The strongback carries the gate through the valve and backs it when locked. Datum: centre of its gate-side face, x toward the port, depths away from the gate.

- Four links, 14 wide, turn on 8 mm pins along y at x ±62, y ±122, 9.3 deep. They lean up to 40°. The pins go in from the sides.
- With the links folded, the gate lies on this face. Its two 19 mm stop rollers then stand at x 74.9, y ±157.8 to ±165.3, and dip 3.5 mm below the face.
- Wheel bars bolt on at y ±170, 8.5 deep: M8 at x ±28 and ±98, 6 mm dowels at ±111. The wheels bear at x ±62, y ±182.5.
- Four 14 mm springs at y ±55 and ±75, 7.3 deep, each round the head of an M6 screw, push on the gate's bar. Locked, its face is at x 114.7; the springs need 38 mm. The same bar is the backstop, 2.5 mm away.
- The push rod's fork holds a 10 mm thick eye at x -183, 5 deep, with a 14 mm bush.

The rear wall is 18.3 deep. The links press it away from the gate with 12 kN in all; the rod pushes 1.75 kN. Vacuum. 120 a year.

Stiffness settles the thickness, because every bit of sag unloads the gate's seal. Each side carries 6 kN at 60 mm from its wheels, or 363 N m. In 17 mm plate the links sink about 0.25 mm; 12 mm plate would sink 2.8 times as far. The 17 mm leave 1.3 mm to the wall. At the link slots, where 116 mm of width remains, the stress is about 65 MPa, so 304L will do. The outline and its many cross holes are milled.

Notches 44 wide in both sides let the pins slide in from outside, and set screws from the ends hold them. Their width clears the dipping stop rollers, with 1.75 mm left at x 84. The fingers beside the notches carry the wheel bars. Two bays give the springs their 38 mm, and the nose between them ends at x 112.2, which is the backstop's 2.5 mm gap. The tail is thinned to 10 mm for the fork. Small holes vent the pin bores.

The part in build123d (millimetres):

```python
"""Strongback. Face at z = 0. The springs lie in the bays beside the nose, the fingers carry the bars, the tail takes the push rod."""

from math import copysign, radians, tan
from build123d import *

VENT_D = 2
LINK_X = 62
LINK_Y = 122
LINK_W = 14
LINK_PIN_D = 8
PIN_SEAT_L = 36
PIN_ROOM = 4
BACK_PIN_Z = 9.3
BACK_SLOT_L = 32
BACK_SLOT_X = 4.5
SLOT_R = 3.5
OVER_CENTRE = 1.3
SIDE_PLAY = 0.4
PRESS = 0.02
ABUTMENT_X = 116
SPRING_ROOM = 38
SPRINGS_Y = (-75, -55, 55, 75)
SPRING_SEAT_Z = 7.3
SPRING_PILOT = 6
BACK_T = 17
BACK_END = 90
BACK_HALF_W = 170
BACK_R = 6.5
NOSE_W, NOSE_GAP, BAY_Y, NOTCH_W, FINGER_X, FINGER_Y = 36, 2.5, 90, 44, 118, 120
TAIL_X, TAIL_W, TAIL_ROOT, TAIL_FLAT = -183, 26, 70, 26
SET_SCREW_Y, SET_SCREW_L = 109, 12
TOOLING_PITCH, TOOLING_X = (50, 250), (-110, 45)
BAR_SCREWS, BAR_DOWELS = (-98, -28, 28, 98), (-111, 111)
LEVER_T = 10
BUSH_D = 14
DOWEL_D = 6
DOWEL_OUT = 5
DOWEL_SEAT = (DOWEL_D + PRESS, DOWEL_OUT + 2)  # the blind hole that a dowel's free end slips into
BAR_DOWEL_SEAT = (DOWEL_D + 0.07, DOWEL_SEAT[1])  # wider, as a bar's dowels stand far apart
PITCH = {2: 0.4, 3: 0.5, 4: 0.7, 5: 0.8, 6: 1, 8: 1.25, 10: 1.5, 12: 1.75}
CLEAR = {2: 2.4, 3: 3.2, 4: 4.5, 5: 5.5, 6: 6.6, 8: 9}
LINKS = [(sx * LINK_X, sy * LINK_Y) for sy in (1, -1) for sx in (1, -1)]
BACK_SLOTS = [(x + BACK_SLOT_X, y) for x, y in LINKS]
PIN_FACE_Y = LINK_Y + PIN_SEAT_L / 2
PIN_VENTS = [(x, y - copysign((PIN_SEAT_L + PIN_ROOM) / 2, y)) for x, y in LINKS]
NOSE_X = ABUTMENT_X - OVER_CENTRE - NOSE_GAP
BAY_X = ABUTMENT_X - OVER_CENTRE - SPRING_ROOM
DOWN = (Align.CENTER, Align.CENTER, Align.MAX)


def facing(point, way):
    """A place on a face, with Z pointing out of it."""
    return Plane(point, z_dir=way).location


def grid(pitch_x, pitch_y):
    return [(sx * pitch_x / 2, sy * pitch_y / 2) for sx in (1, -1) for sy in (1, -1)]


def drill(d, depth):
    Cylinder(d / 2, depth, align=DOWN, mode=Mode.SUBTRACT)


def twist_drill(d, depth):
    """A hole that ends in a point of 118 degrees."""
    tip = depth + d / 2 / tan(radians(59))
    with BuildPart(mode=Mode.PRIVATE) as hole:
        turned([(0, 0), (d / 2, 0), (d / 2, -depth), (0, -tip)])
    add(hole.part, mode=Mode.SUBTRACT)


def tap(d, depth):
    """A blind thread, with its core hole two and a half pitches deeper."""
    drill(d, depth)
    drill(round(d - PITCH[d], 1), depth + 2.5 * PITCH[d])


def turned(points, mode=Mode.ADD):
    """Revolves a closed outline of (radius, z) about Z."""
    with BuildSketch(Plane.XZ) as outline:
        Polygon(*points, align=None)
    revolve(outline.sketch, Axis.Z, mode=mode)


inner, outer = LINK_X - NOTCH_W / 2, LINK_X + NOTCH_W / 2
side = [(BACK_END, FINGER_Y), (FINGER_X, FINGER_Y), (FINGER_X, BACK_HALF_W), (outer, BACK_HALF_W), (outer, PIN_FACE_Y),
        (inner, PIN_FACE_Y), (inner, BACK_HALF_W)]
half = [(NOSE_X, NOSE_W / 2), (BAY_X, NOSE_W / 2), (BAY_X, BAY_Y), (BACK_END, BAY_Y), *side,
        *[(-x, y) for x, y in reversed(side)], (-BACK_END, TAIL_ROOT / 2), (TAIL_X + TAIL_FLAT + 4, TAIL_W / 2), (TAIL_X, TAIL_W / 2)]
with BuildPart() as back:
    with BuildSketch() as outline:
        Polygon(*half, *[(x, -y) for x, y in reversed(half)], align=None)
        fillet([v for v in outline.vertices() if v.X > TAIL_X + 1 and abs(v.Y) < BACK_HALF_W - 1], BACK_R)
        with Locations((TAIL_X, 0)):
            Circle(TAIL_W / 2)
            Circle(BUSH_D / 2, mode=Mode.SUBTRACT)
        with Locations(*BACK_SLOTS):
            RectangleRounded(BACK_SLOT_L, LINK_W + SIDE_PLAY, SLOT_R, mode=Mode.SUBTRACT)
    extrude(amount=-BACK_T)
    with Locations((TAIL_X, 0, -LEVER_T)):
        Box(2 * TAIL_FLAT, TAIL_ROOT, BACK_T, align=DOWN, mode=Mode.SUBTRACT)
    with Locations(*[facing((x, y, -BACK_PIN_Z), (0, y, 0)) for x, y in grid(2 * LINK_X, 2 * PIN_FACE_Y)]):
        twist_drill(LINK_PIN_D, PIN_SEAT_L + PIN_ROOM)
    with Locations(*PIN_VENTS):
        drill(VENT_D, BACK_PIN_Z)
    with Locations(*[facing((x, y, -BACK_PIN_Z), (x, 0, 0)) for x, y in grid(2 * BACK_END, 2 * SET_SCREW_Y)]):
        drill(5, BACK_END - LINK_X)
        twist_drill(CLEAR[5], SET_SCREW_L)
    with Locations(*[facing((x, s * BACK_HALF_W, -BACK_T / 2), (0, s, 0)) for x in BAR_SCREWS for s in (1, -1)]):
        tap(8, 16)
    with Locations(*[facing((x, s * BACK_HALF_W, -BACK_T / 2), (0, s, 0)) for x in BAR_DOWELS for s in (1, -1)]):
        twist_drill(*BAR_DOWEL_SEAT)
    with Locations(*[facing((BAY_X, y, -SPRING_SEAT_Z), (1, 0, 0)) for y in SPRINGS_Y]):
        tap(SPRING_PILOT, 10)
    with Locations(*grid(*TOOLING_PITCH), *[(x, 0) for x in TOOLING_X]):  # tooling holes, which also vent the gate's back
        drill(CLEAR[6], BACK_T)

result = back.part
```
